The screen of a hammer mill is a curved sheet, only 0.76 thick and full of 2 mm holes. It needs a stiff backing so that users can drop it in and pull it out by hand. Screen and backing share a pocket in the chamber, open at the top. From the chamber's axis and floor, the pocket runs from radius 78.6 to 82, over 66.6° of arc, and is 83 high to the lid. The screen takes the inner side. Behind the pocket is the outlet, 66 wide and 64 high, with its middle 36 above the floor; your part must leave it as open as possible. Fine, dry food powder passes at speed and must not find a way round the screen. Make it rust-proof, for 1,500 mills a year.

The pocket is 3.4 deep and the screen takes 0.76. A 2.28 mm sheet leaves 0.4 of play in all, enough to slide past some powder. It is 304, like the screen, so the two can be spot welded.

The frame is laser cut flat and rolled to an outer radius of 81.9, so it lies close to the chamber's wall. It covers 66° and is 82.8 high, which fills the pocket and leaves powder only narrow gaps.

One large window faces the outlet. It is as wide as the outlet, and 62 high against 64, so almost nothing is blocked. A rail of 5 remains below and one of 15.8 above. The sides are 13 wide, which gives room for the spot welds and keeps the curve true.

Rolling needs no press tool, and a new window shape costs only a new cutting file.

The part in CadQuery (millimetres):

```python
"""Screen frame."""

import math
import cadquery as cq

FOOT_H = 15
BASE_H = 47
STEP_H = 5
JACKET_H = 231.5
JACKET_Z = FOOT_H + BASE_H + STEP_H
JACKET_END_PLAY = 0.5  # under the chamber, which seats on the motor alone
BOWL_Z = JACKET_Z + JACKET_H + JACKET_END_PLAY
BOWL_H = 89
BOWL_BORE = 164
FLOOR_T = 6
FLOOR_Z = BOWL_Z + FLOOR_T
OUTLET_W = 66
OUTLET_H = 64
OUTLET_Z = 341
LINER_D = BOWL_BORE - 0.2
LINER_H = BOWL_H - FLOOR_T - 0.2
SCREEN_ARC = 66
SCREEN_FRAME_T = 2.28
SCREEN_R = LINER_D / 2 - SCREEN_FRAME_T
SCREEN_WINDOW_ARC, SCREEN_WINDOW_H = 2 * math.degrees(math.asin(OUTLET_W / BOWL_BORE)), OUTLET_H - 2


def arc_wall(inner, outer, arc, z=0):
    """Part of a ring, evenly about +x."""
    c, s = math.cos(math.radians(arc / 2)), math.sin(math.radians(arc / 2))
    return (
        cq.Workplane("XY", origin=(0, 0, z))
        .moveTo(inner * c, -inner * s)
        .lineTo(outer * c, -outer * s)
        .threePointArc((outer, 0), (outer * c, outer * s))
        .lineTo(inner * c, inner * s)
        .threePointArc((inner, 0), (inner * c, -inner * s))
        .close()
    )


window = arc_wall(SCREEN_R - 1, LINER_D, SCREEN_WINDOW_ARC, OUTLET_Z - FLOOR_Z).extrude(SCREEN_WINDOW_H / 2, both=True)
frame = arc_wall(SCREEN_R, LINER_D / 2, SCREEN_ARC).extrude(LINER_H).cut(window)

result = frame
```
